We need a closure for the underside of a small camera drone that also houses two electronic modules. Take the datum on the body's flat underside, on the centreline; y runs to the tail and depths are measured down.

The underside is 34.9 mm wide as far back as y 18, and wider behind. Four bosses hang from the body at x ±13, y -25 and 16. They are 3.1 mm across, end 3.6 mm down and have 1.1 mm cored holes. The video module is 21 x 28 mm and 3.7 mm high with its plug, weighs 2.2 g and gives off 0.8 W; centre it at y -7. A 6 x 6 x 4 mm camera looks straight down at y 15, with its lead leaving toward the nose, 1.8 mm down. Only its upper 2 mm are 6 mm square; below them is a lens barrel 5 mm across.

The folded arms leave ±20 mm of width, and the ground is 11.4 mm down; keep 2 mm clear of it. Use is outdoors, dry, up to 40 °C. Quantity: 200,000 a year.

The panel has to hold two light modules, let heat out and stay off the ground. I make it as a shallow ABS tray, injection moulded, 36.2 x 51 mm and 5.9 mm deep, with 1.0 mm walls and 3° of draft. Its rim stands 0.6 mm proud of the body on each side, and bears on it with 0.4 mm of the wall.

Seven slots, 1.3 x 26 mm, open about 230 mm² under the video module. Two ribs lift the module 0.8 mm off the floor, so air reaches the slots and the board doesn't cover them. The ribs close its long sides, though: air from above the board has only the gaps at its two ends, 19 x 0.8 mm each, or 30 mm² in all. Adhesive tape on the ribs holds the module, and glue holds the camera. The camera drops into a pocket 6.2 mm square over a 3.6 mm hole. The pocket is closed on all four sides, and its walls are 3 mm high. Walls of 2 mm would end where the camera's square part begins, and leave the 5 mm barrel 0.6 mm of play to each side. At 3 mm they hold the lowest 1 mm of the square part with 0.1 mm of play to each side, so the camera can't turn. A notch 1.5 mm wide in the nose wall, down to 2 mm, lets the lead out. The tail wall is only 0.6 mm thick, which leaves 1.0 mm for the mould's steel between it and the panel's rim. The pocket has 0.5° of draft, inside and out.

Four bosses meet those of the body 3.6 mm down. Their recesses sink the heads of 1.4 mm thread-forming screws, which bear on 1.0 mm of plastic. Two low ridges outside bring the depth to 7.4 mm, which leaves 4 mm to the ground.

The model, in CadQuery:

```python
"""Belly panel. z points up from the ground; the brief's datum, the body's underside, is at z = 11.4."""

import cadquery as cq

WALL = 1.0
FLOOR_Z = 11.4
BELLY_Z = 5.5
BELLY_WIDTH, BELLY_LENGTH, BELLY_RADIUS = 2 * 18.1, 30 + 21, 3
BELLY_SCREWS, BELLY_SEAT = [(13, -25), (13, 16), (-13, -25), (-13, 16)], 6.8
VIDEO_AT, FLOW_AT = (0, -7, 7.3), (0, 15, BELLY_Z + WALL)


def rounded(width, length, radius):
    return cq.Sketch().rect(width, length).vertices().fillet(radius)


def belly(inset):
    side = inset * 0.95
    plan = rounded(BELLY_WIDTH - 2 * side, BELLY_LENGTH - 2 * side, BELLY_RADIUS - side)
    return (
        cq.Workplane("XY", origin=(0, (21 - 30) / 2, FLOOR_Z + inset))
        .placeSketch(plan)
        .extrude(BELLY_Z - FLOOR_Z, taper=3)
        .faces("<Z")
        .edges()
        .fillet(1.5 - inset)
    )


def posts(points, d, z0, z1):
    """Round bosses or holes, d across, from z0 to z1."""
    return cq.Workplane("XY", origin=(0, 0, z0)).pushPoints(points).circle(d / 2).extrude(z1 - z0)


panel = belly(0).cut(belly(WALL))

panel = (
    panel.union(posts(BELLY_SCREWS, 5, BELLY_Z + 0.5, BELLY_SEAT + WALL))
    .cut(posts(BELLY_SCREWS, 3, BELLY_Z, BELLY_SEAT))
    .cut(posts(BELLY_SCREWS, 1.6, BELLY_Z, FLOOR_Z))
)

# vents
vents = (
    cq.Workplane("XY", origin=(VIDEO_AT[0], VIDEO_AT[1], BELLY_Z))
    .rarray(2.6, 1, 7, 1)
    .rect(1.3, 26)
    .extrude(WALL)
    .edges("|Z")
    .fillet(0.6)
)
ribs = (
    cq.Workplane("XY", origin=(VIDEO_AT[0], VIDEO_AT[1], BELLY_Z + 0.5))
    .rarray(20, 1, 2, 1)
    .rect(1, 26)
    .extrude(VIDEO_AT[2] - BELLY_Z - 0.5)
)
panel = panel.cut(vents).union(ribs)

# pocket of the downward camera
x, y, z = FLOW_AT
pocket = (
    cq.Workplane("XY", origin=(x, y - 0.2, BELLY_Z + 0.5))
    .rect(8.2, 7.8)
    .extrude(z + 3 - BELLY_Z - 0.5, taper=0.5)
)  # holds the lowest 1 mm of its square part
camera = cq.Workplane("XY", origin=(x, y, z + 3)).rect(6.2, 6.2).extrude(-3, taper=0.5)
lead = (
    cq.Workplane("XY", origin=(x, y - 3.6, z + 2))
    .rect(1.5, 1.2)
    .extrude(FLOOR_Z - z - 2)
)  # way of its lead
panel = panel.union(pocket).cut(camera).cut(lead).cut(posts([(x, y)], 3.6, BELLY_Z, FLOOR_Z))

# feet
foot = (
    cq.Workplane("XY", origin=(14.5, 6, BELLY_Z + 0.5))
    .placeSketch(rounded(1.4, 10, 0.6))
    .extrude(-2, taper=3)
)
panel = panel.union(foot).union(foot.mirror("YZ"))

result = panel
```
